Bed of a four-screw lift in a low robot. Datum: centre of its underside, y forward, mm.

1. Screw bearings on top at (±180, ±180): 44 pilot, four M6 on 59; up to 4.7 kN down each.
2. Two beams on edge, 12 wide, stand on it at y ±136 and take the bending. M6 screws from below at x ±60, ±155, ±195, ±238.
3. Pads below at (±240, ±176): M8 screws 24 either side in y; 8 mm dowels in the two front pads.
4. Guide posts at (±231, ±100): 14 spigot.
5. Gearmotor on top at (0, −262), shaft down: 52 spigot, M5 screws on 62. Its 62.4 pulley turns 2 below the underside. Belt idlers below: M8 at (±58, −174) and (6, 130).
6. Wheel motors, 80 square, lie along y 0 from x ±58 outwards and dip to the underside's level.
7. Camera on the axis: 55 clear.
8. Belt hatch below, on eight M3 spacers at (±180, ±100) and (±125, ±220). On top, M5 screws hold the camera's bracket at (±30, 57), the end switches' bracket at (88, −194) and (112, −194), and three cable clips at (70, 190), (115, 190) and (−85, 190).
9. 300 a year.

Bearings, posts and gearmotor must keep their places to each other, so one plate carries them all. It is 15 mm aluminium 6061-T6, laser-cut to outline, with every seat bored in one holding. Screw holes follow in a jig.

The wheel motors dip into the plate's own level, so it can't be a full rectangle. It becomes an H: two cross bars out to x ±252, joined by a spine 96 mm wide that clears the motors' ends by 10 mm. The bars widen inwards to y ±72 at their ends to reach the posts.

Under the beams and the gearmotor no screw head may stand out, as the belt and its pulley run close below. The beams' M6 heads sit in counterbores 6.5 mm deep. The gearmotor's M5 heads lie in pockets 6 mm deep that open into its spigot bore; two straight slots across the bore cut all four.

One dowel has a round hole and the other a slot along x, so the pads' spacing can vary. A 64 mm eye serves the camera.

The model, in build123d:

```python
"""Lift base."""

import math
from build123d import *

HATCH_POSTS = [(sx * x, sy * y) for x, y in ((180, 100), (125, 220)) for sx in (-1, 1) for sy in (-1, 1)]
PAD_X = 240
PAD_Y = 176
PAD_SCREW_Y = 24
SCREW_XY = 180
SCREWS = [(SCREW_XY, SCREW_XY), (-SCREW_XY, SCREW_XY), (-SCREW_XY, -SCREW_XY), (SCREW_XY, -SCREW_XY)]
POSTS = [(sx * 231, sy * 100) for sx, sy in ((1, 1), (-1, 1), (-1, -1), (1, -1))]
PLATE_T = 15
BASE_HALF_X, BASE_BAR, BASE_NOTCH, SPINE_HALF, BASE_EYE_D = 252, (72, 230), (164, 120), 48, 64
BEAM_Y = 136
BEAM_SCREW_X = (60, 155, 195, 238)
BEAM_COUNTERBORE = (11, 6.5)
BEAM_SCREWS = [(s * x, y) for y in (BEAM_Y, -BEAM_Y) for s in (1, -1) for x in BEAM_SCREW_X]
BASE_SCREWS = [(sx * PAD_X, sy * PAD_Y + k * PAD_SCREW_Y) for sx in (1, -1) for sy in (1, -1) for k in (1, -1)]
BASE_DOWELS = [(PAD_X, PAD_Y), (-PAD_X, PAD_Y)]
DOWEL_SLOT = (11, 8.05)
LIFT_MOTOR_AT, IDLERS = (0, -262), [(-54, -178), (54, -178), (0, 130)]      # so the belt is a stock AT5-2000
IDLER_THROW = 6
IDLER_TURNS = (135, 45, 0)
SIZE_70 = dict(body=70, spigot=52, pcd=62, screw=5, shaft=16, collar=22)
REDUCER_POCKET, REDUCER_POCKET_TURNS = (10, 6), (45, 135)      # width and depth: the screws' heads lie in pockets that open into the spigot's seat
HOUSING_PILOT_D = 44
HOUSING_PCD = 59
POST_SPIGOT_D = 14
SWITCH_BRACKET_AT, SWITCH_FOOT_SCREWS = (100, -214), [(-20, -12), (-20, 12)]
CAMERA_FOOT_SCREWS = [(-30, 57), (30, 57)]
CLIP_REACH = 15
BASE_CLIP_AT = (55, 190)
ENCODER_CLIPS = [(100, 190), (-100, 190)]
CLEAR = {3: 3.4, 4: 4.5, 5: 5.5, 6: 6.6, 8: 9}
CUT = Mode.SUBTRACT


def polar(r, angle, at=(0, 0)):
    return at[0] + r * math.cos(math.radians(angle)), at[1] + r * math.sin(math.radians(angle))


def circle_of(pcd, count, start=45, at=(0, 0)):
    return [polar(pcd / 2, start + k * 360 / count, at) for k in range(count)]


IDLER_SCREWS = [polar(IDLER_THROW, turn, at) for at, turn in zip(IDLERS, IDLER_TURNS)]


def polygon(points, radius):
    with BuildSketch() as shape:
        Polygon(*points, align=None)
        fillet(shape.vertices(), radius)
    return shape.sketch


BASE_M5 = [(SWITCH_BRACKET_AT[0] + y, SWITCH_BRACKET_AT[1] - x) for x, y in SWITCH_FOOT_SCREWS] + CAMERA_FOOT_SCREWS
HOUSING_SCREWS = [p for at in SCREWS for p in circle_of(HOUSING_PCD, 4, at=at)]

(near, far), (notch_x, notch_y) = BASE_BAR, BASE_NOTCH
tongue = LIFT_MOTOR_AT[1] - 35
bar = [(SPINE_HALF, notch_y), (notch_x, notch_y), (notch_x, near), (BASE_HALF_X, near), (BASE_HALF_X, far)]
half = [(40, tongue), (40, -far)] + [(x, -y) for x, y in bar[::-1]] + bar
with BuildPart() as base:
    with BuildSketch():
        add(polygon(half + [(-x, y) for x, y in half[::-1]], 8))
        Circle(BASE_EYE_D / 2, mode=CUT)
        with Locations(BASE_DOWELS[1]):
            SlotOverall(*DOWEL_SLOT, mode=CUT)
    extrude(amount=PLATE_T)
    for spots, d in ((SCREWS, HOUSING_PILOT_D), (POSTS, POST_SPIGOT_D), ([LIFT_MOTOR_AT], SIZE_70["spigot"]), (BASE_DOWELS[:1] + IDLER_SCREWS, 8),
                     (HOUSING_SCREWS, 6), (BASE_M5 + [(x + CLIP_REACH, y) for x, y in [BASE_CLIP_AT] + ENCODER_CLIPS], 5), (HATCH_POSTS, 3), (BASE_SCREWS, CLEAR[8]),
                     (circle_of(SIZE_70["pcd"], 4, at=LIFT_MOTOR_AT), CLEAR[5])):
        with Locations(spots):
            Hole(d / 2)
    with BuildSketch(), Locations(LIFT_MOTOR_AT):
        for turn in REDUCER_POCKET_TURNS:
            SlotCenterToCenter(SIZE_70["pcd"], REDUCER_POCKET[0], rotation=turn)
    extrude(amount=REDUCER_POCKET[1], mode=CUT)
    with Locations([Location((x, y, 0), (180, 0, 0)) for x, y in BEAM_SCREWS]):
        CounterBoreHole(CLEAR[6] / 2, BEAM_COUNTERBORE[0] / 2, BEAM_COUNTERBORE[1])

result = base.part
```
